Each side of a pallet stacker's mast needs a fixed upright, 120 a year, in which two rollers of 89.4 mm diameter and 34 mm width travel, 365 mm apart, pressing forwards and backwards with up to 18.7 kN each. Heights count from the foot, which is welded to a leg: the lower roller travels from 50 to 1,450 mm, a brace holds the upright at 620 mm, and a crown plate ends flush with its top at 1,865 mm. Sideways distances count from the moving mast's outer face: the rollers lie from 9 to 43 mm, the guide pad on each roller's axis has its face at 49.5 mm and needs 0.5 mm of play, which a fitter must be able to gauge from outside, at 1,730 mm for the upper pad, and the body's side plate begins at 87 mm. Two ties cover the web's outside, from 1,050 to 1,230 mm and from 1,360 to 1,540 mm up.

The rollers push both ways, so the upright needs two facing tracks with a wall between them for the side pads. A channel gives all three. It is sawn from rolled S355 mast section, 120 mm deep with 60 mm flanges, all 15 mm thick.

The flanges stand 90 mm apart, which leaves the rollers 0.6 mm of play. Their tips end 5 mm short of the moving mast. The roller pair bends the channel with 18.7 kN × 365 mm = 6.8 kN·m, and on 98,400 mm³ that is 69 MPa, or 71 MPa on the 95,800 mm³ left at the lower gauging hole. Locally a roller presses 24 mm out from the web; if 90 mm of flange shares the load, it sees about 133 MPa.

Two 50 mm holes through the web, 1,295 and 1,730 mm up, let a feeler gauge reach the pads. The lower pad rises only to 1,450 mm, 280 mm short of the upper hole, so it needs the lower one, which lies midway between the ties, 40 mm clear of each. The roller tracks stay unpainted.

CAD program (OpenSCAD, mm):

```openscad
// Outer rail. Its foot is on z = 0 and its back on y = 0; the moving mast's outer face lies at y = 65. LEG_TOP, OUTER_TOP and RAIL_EYE_Z are heights above the floor.

$fn = 96;
eps = 0.01;

LEG_Z = 20;
LEG_H = 60;
LEG_TOP = LEG_Z + LEG_H;
RAIL_W = 60;
RAIL_D = 120;
RAIL_T = 15;
OUTER_TOP = 1945;
RAIL_EYE = 50;
RAIL_EYE_Z = [1375, 1810];  // a feeler gauge reaches the lower and the upper guide pad through them

// A whole outline from its right half.
function symmetric(half) =
    concat(half, [for (i = [len(half) - 1 : -1 : 0]) [-half[i][0], half[i][1]]]);

// A channel with its back on y = 0.
module rail_section() {
    h = RAIL_D / 2;
    polygon(symmetric([[h, 0], [h, RAIL_W], [h - RAIL_T, RAIL_W], [h - RAIL_T, RAIL_T]]));
}

module rail() {
    difference() {
        linear_extrude(height = OUTER_TOP - LEG_TOP)
            rail_section();
        for (z = RAIL_EYE_Z)
            translate([0, -eps, z - LEG_TOP])
                rotate([-90, 0, 0])
                    cylinder(d = RAIL_EYE, h = RAIL_T + 2 * eps);
    }
}

rail();
```
